Fourteen keys on a centrifuge's control panel must press switches on the board behind it. Supply all of them as one part, 3,000 a year. It stays dry behind a clear overlay.

Depths count from the panel's face: overlay's underside 0.5 mm in front; panel's back 3 mm, switch tops 4.1 mm and board 9.2 mm behind. u is right, v up, in mm.

Panel openings: 9.8 round at u −136/−101, v 4.5/−11; 14.8 x 13.8 at u 112.5/132, v −27.5/−8, and at (80, −10), (−69, −27.5); 8.8 x 13.8 at v −27.5, u −52.5/−40.5/1.5/13.5.

Panel bosses run back to the board at (−118.5, −3), (−85, −28), (−28, −28), (26, −28), (96, −18), (146, −18). Each starts as an oval, 6.2 wide and 9.6 high, centred 1.75 lower. They taper from there, 0.5 mm inside the panel's back, to 5.8 round at the board. Two more like them stand at (−102, 18) and (82, 17). The display fills u −92 to 69, v −13.5 to 19.5. A switch needs 2 to 5 N.

One silicone mat replaces fourteen loose keys and needs no springs: a 1 mm web joins the keys, lies against the panel's back and flexes when one is pressed. Silicone stays soft for years, and the mat comes from a simple two-part rubber mould.

Each key is 4.5 mm high from the web's rear face. Its top is level with the overlay's underside, so the overlay lies flat, and its back stands 0.1 mm off the switch, so no key is held down at rest. The keys are 0.4 mm smaller than their openings all round and don't rub.

Six oval collars slip over the panel's six lower bosses and place the mat. They are 5.2 mm long, exactly the distance from the web to the board. Screwing on the board therefore keeps the mat in place without squeezing it, and without fasteners of its own. The collars' walls are 1.15 mm thick, close to the web's thickness, and cure about as fast. The solid keys, 4.5 mm thick, take longest and set the time in the mould.

The web is cut away round the display and keeps at least 2 mm from it. Its upper left edge lies at v 11, because the boss at (−102, 18) reaches down to v 11.7 at the panel's back: an edge at v 12 would run 0.3 mm into it. At v 11 the web clears the boss by 0.7 mm and still leaves 2 mm above the keys.

The part in build123d (millimetres):

```python
"""Keymat. Its web lies behind the panel and flexes; each key stands 0.1 over a switch of the control board."""

from build123d import *

WALL = 3
FOIL = 0.5
ROUND_KEYS = [(u, v) for u in (-136, -101) for v in (4.5, -11)]
SQUARE_KEYS = [(112.5, -27.5), (132, -27.5), (112.5, -8), (132, -8), (80, -10), (-69, -27.5)]
ARROW_KEYS = [(u, -27.5) for u in (-52.5, -40.5, 1.5, 13.5)]
CONTROL_DEPTH = 9.2
BOSS_ROOT = (3.1, 4.8)
BOSS_LEAN = 1.75
CONTROL_SCREWS = [(-118.5, -3), (-85, -28), (-28, -28), (26, -28), (96, -18), (146, -18), (-102, 18), (82, 17)]


def rounded(corners):
    """A polygon; a third number rounds that corner."""
    with BuildSketch() as outline:
        add(Face(Wire.make_polygon([c[:2] for c in corners])).located(Location()))
        for x, y, r in (c for c in corners if len(c) > 2):
            fillet(outline.vertices().sort_by_distance((x, y, 0))[0], r)
    face = outline.face()
    return face if face.normal_at().Z > 0 else -face


def keys(gap=0):
    """Four program keys; start, stop, pulse, open, ramp and units; speed and time up and down."""
    with BuildSketch() as outline:
        with Locations(*ROUND_KEYS):
            Circle(4.5 + gap)
        with Locations(*SQUARE_KEYS):
            RectangleRounded(14 + 2 * gap, 13 + 2 * gap, 1.5 + gap)
        with Locations(*ARROW_KEYS):
            RectangleRounded(8 + 2 * gap, 13 + 2 * gap, 1.5 + gap)
    return outline.sketch


web = -WALL - 1
with BuildPart() as mat:
    with BuildSketch(Plane.XY.offset(web)):
        add(rounded([(-144, -37, 3), (151, -37, 3), (151, 3, 3), (71, 3, 3), (71, -16, 2), (-94, -16, 2), (-94, 11, 2), (-144, 11, 3)]))
    extrude(amount=1)
    with BuildSketch(Plane.XY.offset(web)):
        add(keys())
    extrude(amount=FOIL - web)
    for grow, top, mode in ((1.2, web, Mode.ADD), (0.05, 0, Mode.SUBTRACT)):  # collars, which just reach the board
        with BuildSketch(Plane.XY.offset(-CONTROL_DEPTH)):
            with Locations(*[(u, v - BOSS_LEAN) for u, v in CONTROL_SCREWS[:6]]):
                Ellipse(*(r + grow for r in BOSS_ROOT))
        extrude(amount=CONTROL_DEPTH + top, mode=mode)

result = mat.part
```
